Besides its main inlet, the dust chamber of our vacuum tower has two spare ports for hand-tool hoses. When not in use, each is closed by a stock rubber pipe cap for 100 mm pipe, which grips over 40 mm of length.

The chamber is an upright steel cylinder, 610 mm outside, 3 mm wall, with a 100.3 mm round hole for each port. The port's axis is level and points at the chamber's centre line. Filter cartridges inside reach out to 255 mm from that line, so stay short of them. Suction is 150 mbar at most, and the joint with the chamber must not leak. The air carries concrete chips. Ten pieces a year; please keep them simple to cut.

A plain length of steel tube, 100 mm outside, suits both cap and hole. The wall is 3 mm like the chamber's, so the two weld evenly with one seam, and 150 mbar is nothing to it. S235 matches the chamber for welding and paint.

The length is 70 mm. With 47 mm outside the chamber, the cap takes its 40 and leaves 7 for the weld. The other 23 mm go through the wall.

That inner length is what lets me saw both ends square. A tube trimmed flush with the chamber's curve would need a shaped cut. Here the inner end lies 282 mm from the chamber's centre line: inside the curve all the way round, and still 27 mm clear of the cartridges.

The model, in CadQuery:

```python
"""Port stub. z runs outward along the port's axis, from the inner end, which lies 282 mm from the chamber's centre line."""

import cadquery as cq

STUB_D = 100
STUB_WALL = 3
STUB_L = 70

result = (
    cq.Workplane("XY")
    .circle(STUB_D / 2)
    .circle(STUB_D / 2 - STUB_WALL)
    .extrude(STUB_L)
)
```
